- Keeps a live wire feeder off the steel shelf of a welding robot.
- Above: the feeder's foot, 90 × 150 mm with 6 mm corners, at welding voltage (29 V, 300 A).
- Below: an earthed steel shelf, 90 mm wide.
- Four fixing screws on 74 × 128 mm, centred on the foot. Each runs in an insulating stem of 8.8 mm diameter, which reaches 4.5 mm below the foot.
- The screws press with 2.5 kN each; the feeder weighs 3.8 kg and is shaken as the arm moves.
- Metal dust and damp air. 120 a year.

No current may pass, under the foot or at the screws. Acetal insulates, takes up little water and does not crush here: 10 kN over some 13,000 mm² is below 1 MPa on average.

The stems set the thickness. They end 4.5 mm below the foot, so a 5 mm sheet surrounds them completely and they still stop 0.5 mm short of the shelf. The stems hang from heads that sit on top of the foot, so with a thinner pad than 4.5 mm they would land on the shelf, take the screws' force themselves and leave the feeder loose.

The outline follows the foot, 90 × 150 mm, so no live edge overhangs bare steel. Four 9.3 mm holes give the stems 0.5 mm of play, enough for the shelf's tapped holes to be slightly out. The pad is flat with plain holes, so it is laser-cut from sheet with no tooling.

CAD program (CadQuery, mm):

```python
"""Feeder pad."""

import cadquery as cq

BUSH_OUTSIDE = 9
SHELF_HALF = 45
FEEDER_LONG = 150
FEEDER_PITCH = (74, 128)
FEEDER_PAD = 5  # the feeder carries the welding current, and stands insulated

pad = (
    cq.Workplane("XY")
    .box(2 * SHELF_HALF, FEEDER_LONG, FEEDER_PAD, centered=(True, True, False))
    .edges("|Z")
    .fillet(6)
)
screw_holes = (
    cq.Workplane("XY")
    .rarray(*FEEDER_PITCH, 2, 2)
    .circle((BUSH_OUTSIDE + 0.3) / 2)
    .extrude(FEEDER_PAD)
)

result = pad.cut(screw_holes)
```
